Please design the shaft on which a robot's upper arm swings. Another shaft, 28 mm thick, turns inside it.

Levels run forward from the frame's face:
- Two taper bearings, 55 mm bore and 23 wide, have their outer faces at −43 and 38. An M55 × 2 locknut, 12.5 wide, sets them from behind.
- A sleeve, two 55 mm ball bearings and spacers fill 38 to 103; the arm's hub follows.
- The arm has a seat at level 164, in a recess 83 mm across and 8 deep, with six M6 threads on a 69 mm circle.
- A 25 × 42 × 17 needle bearing for the inner shaft sits at 152 to 169.

Loads: take 5 kN from a link at level 75 and 2 kN from the arm at 155, in any direction. The swing is slow and never a full turn. Quantity: 300 a year.

Everything on the outside slides on from behind and is clamped between one front flange and the locknut, so the shaft needs a single long journal. I turn it from 42CrMo4 and grind the journal to 54.97 mm: 0.03 mm of clearance lets rings and spacers go on by hand.

The bore is 36 mm, which leaves 4 mm all round the inner shaft. At the front it opens to a ground 42 mm seat that grips the needle bearing.

Overhang from the middle of the front taper bearing gives 5 kN × 48 mm + 2 kN × 128 mm, about 500 N m. The 55/36 mm section has a modulus of 13,300 mm³, so the stress stays below 40 MPa. The diameter is there for the bearings and for stiffness.

The flange is 82 mm across and 10 thick, with six 6.6 mm holes. The thread is 16 mm long, 3.5 more than the nut, and ends in a 52 mm relief.

The part in build123d (millimetres):

```python
"""Shoulder shaft."""

import cmath
import math
from typing import NamedTuple
from build123d import *

PITCH = {3: 0.5, 4: 0.7, 5: 0.8, 6: 1, 8: 1.25, 10: 1.5, 12: 1.75, 16: 2}
LEAD_IN = 0.5  # chamfer on shafts, spigots and seats
SLIDE = 0.03  # clearance of a hub or bearing ring that is slid on and then clamped, taken off the shaft
DOWN = (0, 0, -1)


class Holes(NamedTuple):
    """Like holes: their mouths, the way into the metal, diameter and depth (of the thread, if tapped), and a counterbore."""

    name: str
    at: list
    way: tuple
    d: float
    depth: float
    tap: bool = False
    through: bool = False
    sink: tuple = (0, 0)
    pitch: float = 0
    drill_to: float = 0

    @property
    def lead(self):
        return self.pitch or PITCH[self.d]

    @property
    def drilled(self):
        """Depth of the full diameter of the drill."""
        return self.drill_to or self.depth + (3 * self.lead if self.tap and not self.through else 0)


class Turned(NamedTuple):
    """A round piece from z = start: (diameter, to z) for each step outside and in the bore."""

    start: float
    outside: list
    bore: list = []
    edge: float = LEAD_IN

    @property
    def end(self):
        return self.outside[-1][1]

    def contour(self, inside=False):
        """(radius, z) along the steps, with a lead-in on each edge that stands out."""
        steps, way, points = (self.bore, -1, []) if inside else (self.outside, 1, [])
        for k, (d, top) in enumerate(steps):
            r, bottom = d / 2, steps[k - 1][1] if k else self.start
            for z, other, inward in ((bottom, k - 1, 1), (top, k + 1, -1)):
                step = way * (r - steps[other][0] / 2) if 0 <= other < len(steps) else r
                c = min(self.edge, step) if r and step > 0 else 0
                points += [(r - way * c, z), (r, z + inward * c)][::inward] if c else [(r, z)]
        points = points or [(0, self.start), (0, self.end)]
        return [p for k, p in enumerate(points) if not k or math.dist(p, points[k - 1]) > 1e-6]


def polar(r, degrees):
    return cmath.rect(r, math.radians(degrees))


def xy(p):
    return p.real, p.imag


def ring_of(circle, count, z, start=0, centre=0j):
    return [(*xy(centre + polar(circle / 2, start + 360 * k / count)), z) for k in range(count)]


HUB_LONG = 23
ARM_CHAIN = 192
THIN_BEARING, THIN_PRESS = (25, 42, 17), 0.025  # NA4905, pressed into a ground seat
THIN_SEAT = ARM_CHAIN - HUB_LONG - THIN_BEARING[2]
SHOULDER_D = 55
SHOULDER_FLANGE = 82
SHOULDER_CIRCLE = 69
SHOULDER_SEAT = 164
SHOULDER_HOLLOW = 36
SHOULDER_REAR_CONE = -43
SHOULDER_SHAFT = Turned(
    SHOULDER_REAR_CONE - 16,
    [(SHOULDER_D, SHOULDER_REAR_CONE), (52, SHOULDER_REAR_CONE + 4), (SHOULDER_D - SLIDE, SHOULDER_SEAT), (SHOULDER_FLANGE, SHOULDER_SEAT + 10)],
    [(SHOULDER_HOLLOW, THIN_SEAT), (THIN_BEARING[1] - THIN_PRESS, SHOULDER_SEAT + 10)]
)
SHOULDER_SHAFT_HOLES = Holes("arm", ring_of(SHOULDER_CIRCLE, 6, SHOULDER_SHAFT.end, 30), DOWN, 6.6, SHOULDER_SHAFT.end - SHOULDER_SEAT, through=True)


def section(points):
    """A closed section (radius, z), to be revolved about Z."""
    with BuildSketch(Plane.XZ) as sketch:
        Polygon(*points, align=None)
    return sketch.sketch


def turn(body):
    revolve(section(body.contour() + body.contour(inside=True)[::-1]), Axis.Z)


def drill(*sets):
    for holes in sets:
        steps = [holes.sink] * bool(holes.sink[0]) + [(holes.d, holes.depth)]
        if holes.drilled > holes.depth:
            steps.append((holes.d - holes.lead, holes.drilled))
        for d, depth in steps:
            with Locations(*[Location(Plane(p, z_dir=holes.way)) for p in holes.at]):
                Cylinder(d / 2, depth, align=(Align.CENTER, Align.CENTER, Align.MIN), mode=Mode.SUBTRACT)


def turned(body, *holes):
    with BuildPart() as piece:
        turn(body)
        drill(*holes)
    return piece.part


result = turned(SHOULDER_SHAFT, SHOULDER_SHAFT_HOLES)
```
